- Sits under a drone's nose: it takes the first knock, is the front ground contact, and holds the control antenna.
- Datum: centreline and underside of the 2 mm belly plate; y forward from the aircraft's centre, in mm.
- The plate's nose is a 12 mm wide edge at y = 66.5. M2 screws pass through the plate at x = ±13.8, y = 59.4, into threads above.
- The T antenna lies crosswise at y = 54, its axis 2 mm below the plate. Its body is 4 mm thick and 17 long; collars of 3.2 mm reach x = ±10.2, and sleeves of 2.4 mm reach x = ±16.5. Its lead runs aft.
- Four other feet touch the ground 5.5 mm below the plate.
- The aircraft weighs up to 0.4 kg, and lands on grass, gravel and concrete.
- 3,000 a year.

Knocks and scraping call for something soft that wears slowly, so this is one polyurethane moulding. A 1.2 mm sheet lies against the plate and takes the two screws. At the front, a lip 1.8 mm high and 1.3 mm thick covers the plate's edge, so rubber meets the obstacle first.

The skid is a solid block ahead of the antenna. It tapers to a sole at 5.5 mm, level with the other feet, and shields the antenna's body behind it.

Two saddles hold the antenna by its sleeves. Their grooves are 2.1 mm wide for a 2.4 mm sleeve and open upward, so the antenna is pressed in and the belly plate then shuts them. The saddles start at x = 10.5, just outside the collars, which keeps the antenna from sliding sideways. They reach 4.2 mm down and so stay 1.3 mm off flat ground.

The model, in FreeCAD:

```python
"""Nose bumper."""

import math

import FreeCAD as App
import Part
from FreeCAD import Vector

M2_CLEAR = 2.2
BUMPER_SCREW = (13.8, 59.4)
BELLY = [(6, 66.5, 1.5), (9.9, 61, 1.2), (11.5, 65, 1), (15, 65, 1.5), (16, 61, 3), (16, 42, 3), (15, 39.5, 3), (15, 22.3, 4.5), (23.8, 21, 0.5),
         (26, 12.3, 0.5), (19, 7.8, 10), (13.2, 0, 7), (25.7, -15.8, 0.5), (22, -25.3, 0.5), (17, -23.8, 4), (13, -28.2, 3), (0, -25.8, 25)]
STANCE = 5.5  # the four feet and the skid stand this far below the belly, and keep the control antenna off the ground
BUMPER = [(6.7, 68, 1), (9.9, 62.8, 0.6), (10.8, 66, 0.8), (15.3, 66, 1.5), (16.6, 61.5, 3), (16.4, 51.5, 0.6), (10.3, 51.5, 0.6), (10.3, 56.8, 0.6), (0, 57.8, 30)]
BUMPER_SHEET, BUMPER_LIP = 1.2, 1.8
SKID_FOOT = [(6.4, 67.7, 1), (10.6, 60.5, 1), (10.6, 58, 0.5)]
SKID_SOLE = [(5.2, 65, 1), (8.6, 60.3, 1), (8.6, 58.8, 0.5)]
ANTENNA_Y = 54
ANTENNA_SPAN = 58
ANTENNA_BODY = (4, 17)
ANTENNA_SLEEVE = (2.4, 33)
ANTENNA_GRIP = 0.3
SADDLE_X, SADDLE, SADDLE_H = 13.35, (5.7, 4.6, 0.5), 4.2


def pairs(*spots):
    """Each place and its twin on the left side."""
    return [(side * x, y) for x, y in spots for side in (1, -1)]


def both_halves(half):
    return half + [(-x, y, r) for x, y, r in reversed(half) if x]


def outline(corners, z=0):
    """A closed wire through rounded corners, at height z."""
    arcs = []
    for before, corner, after in zip(corners[-1:] + corners[:-1], corners, corners[1:] + corners[:1]):
        point, radius = Vector(corner[0], corner[1], z), corner[2]
        back = (Vector(before[0], before[1], z) - point).normalize()
        ahead = (Vector(after[0], after[1], z) - point).normalize()
        inward = (back + ahead).normalize()
        half_angle = back.getAngle(ahead) / 2
        reach = radius / math.tan(half_angle)
        arcs.append((point + back * reach,
                     point + inward * (radius / math.sin(half_angle) - radius),
                     point + ahead * reach))
    edges = []
    for arc, following in zip(arcs, arcs[1:] + arcs[:1]):
        edges.append(Part.Arc(*arc).toShape())
        edges.append(Part.LineSegment(arc[2], following[0]).toShape())
    return Part.Wire(edges)


def rounded_rectangle(x, y, width, height, radius):
    """Corners of a rectangle centred on x, y."""
    return [(x + i * width / 2, y + j * height / 2, radius) for i, j in ((1, 1), (-1, 1), (-1, -1), (1, -1))]


def antenna_groove(length):
    """Open toward the belly plate, which shuts it."""
    x, z = -length / 2, ANTENNA_BODY[0] / 2
    radius = (ANTENNA_SLEEVE[0] - ANTENNA_GRIP) / 2
    top_left, top_right = Vector(x, ANTENNA_Y - radius, z), Vector(x, ANTENNA_Y + radius, z)
    left, right = Vector(x, ANTENNA_Y - radius, -z), Vector(x, ANTENNA_Y + radius, -z)
    profile = Part.Wire([
        Part.LineSegment(top_left, left).toShape(),
        Part.Arc(left, Vector(x, ANTENNA_Y, -z - radius), right).toShape(),
        Part.LineSegment(right, top_right).toShape(),
        Part.LineSegment(top_right, top_left).toShape(),
    ])
    return Part.Face(profile).extrude(Vector(length, 0, 0))


sheet = Part.Face(outline(both_halves(BUMPER), -BUMPER_SHEET)).extrude(Vector(0, 0, BUMPER_SHEET))
skid = Part.makeLoft([outline(both_halves(SKID_FOOT), -BUMPER_SHEET), outline(both_halves(SKID_SOLE), -STANCE)], True)
saddles = [Part.Face(outline(rounded_rectangle(x, y, *SADDLE), -SADDLE_H)).extrude(Vector(0, 0, SADDLE_H - BUMPER_SHEET))
           for x, y in pairs((SADDLE_X, ANTENNA_Y))]
# lip before the plate's nose
lip = Part.Face(outline(rounded_rectangle(0, (BUMPER[0][1] + BELLY[0][1]) / 2,
                                          2 * BELLY[0][0], BUMPER[0][1] - BELLY[0][1] - 0.2, 0.5))).extrude(Vector(0, 0, BUMPER_LIP))
bumper = sheet.multiFuse([skid, lip] + saddles).removeSplitter()

bumper = bumper.cut(antenna_groove(ANTENNA_SPAN))
for x, y in pairs(BUMPER_SCREW):
    bumper = bumper.cut(Part.makeCylinder(M2_CLEAR / 2, STANCE + BUMPER_LIP, Vector(x, y, -STANCE)))

result = bumper
Part.show(result)
```
